- Bedding under two battery packs in a drone's bay. It stops rattle and softens landings.
- Datum: centre of the bay's flat floor.
- The packs lie side by side, together 156 mm wide and 220 mm long, each 110 mm high and 3.7 kg.
- They slide in lengthwise through two foam arches with openings 155.5 mm wide, whose roofs are 112.5 mm above the floor.
- Screw heads stand on the floor from 114 mm either side of the centre, measured lengthwise.
- In a hard landing the packs press down with about 590 N.
- It stays in place when packs are drawn out.
- 120 a year.

The arches leave 2.5 mm over a 110 mm pack. A 3 mm pad fills that and adds 0.5 mm of squeeze, so the packs are held without rattling and still slide.

I make it 150 × 210 mm, a little smaller than the packs' footprint. That keeps it 2.75 mm clear of each arch leg and about 9 mm short of the screw heads, and the packs cover its edges once they are home. On its way in, a pack still meets the pad's 3 mm front edge, so its nose is lifted onto the pad before it is pushed under the arches. The corners are rounded at 8 mm so that they peel less easily. In a hard landing the pressure is 590 / 31,500 = 0.019 MPa, which is mild for a firm foam.

A flat outline from sheet needs no tool: it is laser-cut, one piece for both packs, and bonded to the floor.

The part in CadQuery (millimetres):

```python
"""Pack pad."""

import cadquery as cq

PACK_SIZE = (78, 220, 110)
PACK_PAD = 3

thickness = PACK_PAD

result = (
    cq.Workplane("XY")
    .box(2 * PACK_SIZE[0] - 6, PACK_SIZE[1] - 10, thickness, centered=(True, True, False))
    .edges("|Z")
    .fillet(8)
)
```
